If a robot's carriage overruns its track, its rear end meets a polyurethane buffer. This part is the face that the buffer presses on.

- Datum: the buffer's axis, which lies in the carriage's middle plane. The buffer is 200 mm across.
- Behind the part stands the end of a keel, 30 mm thick. It runs from 75 mm below the axis to 210 mm above it, and takes the push.
- The part enters between two braces, whose inner faces are 150 mm to either side of the axis.
- The track's deck is 130 mm below the axis.
- Load: 120 kN, spread over the buffer's end. It is rare, but the part must not bend.
- Thirty are needed each year.

The buffer's whole end must find a face, or it would be cut by an edge and pushed aside. I make the plate 220 mm wide and 210 high: 10 mm over the buffer on both sides and at the top, and flush with it below. That leaves 40 mm to each brace and 30 mm to the deck. Corners of 4 mm radius take off the sharp points.

Only the 30 mm keel backs the plate, so each half is a short cantilever. Half the load, 60 kN, acts at the middle of a half disc, 42 mm from the axis and 27 mm from the keel's face. That is 1.6 kNm on a section 210 x 25 mm, or about 75 MPa. S235 stays well below yield.

The plate is plasma-cut and welded to the keel's end. It needs no machining, since the buffer is soft and evens out small errors.

The model, in build123d:

```python
"""Rear striker. The buffer's axis lies at x = 0, z = -260; the buffer presses on the face y = 0, and the keel stands behind y = -25."""

import math
from build123d import *

BASE_HEIGHT = 700
BUFFER_Z = 440
CARRIAGE_WEB = 25
STRIKER_WIDTH = 220
STRIKER_DEPTH = 360


def outline(corners, radius=0, plane=Plane.XY):
    """A polygon as a face; a corner may carry its own radius as a third number."""
    face = Face(Wire.make_polygon([corner[:2] for corner in corners]))
    for corner in corners:
        if r := corner[2] if len(corner) > 2 else radius:
            face = face.fillet_2d(r, [min(face.vertices(), key=lambda v: math.dist((v.X, v.Y), corner[:2]))])
    return face.moved(plane.location)


def rectangle(width, height, x=0, y=0):
    return [(x + i * width / 2, y + j * height / 2) for i, j in ((-1, -1), (1, -1), (1, 1), (-1, 1))]


def prism(corners, start, end, plane=Plane.XY, radius=0):
    return Solid.extrude(outline(corners, radius, plane.offset(start)), plane.z_dir * (end - start))


top = BUFFER_Z + STRIKER_WIDTH / 2 - BASE_HEIGHT

with BuildPart() as part:
    add(prism(rectangle(STRIKER_WIDTH, STRIKER_DEPTH + top, 0, (top - STRIKER_DEPTH) / 2), 0, CARRIAGE_WEB, Plane.XZ, 4))

result = part.part
```
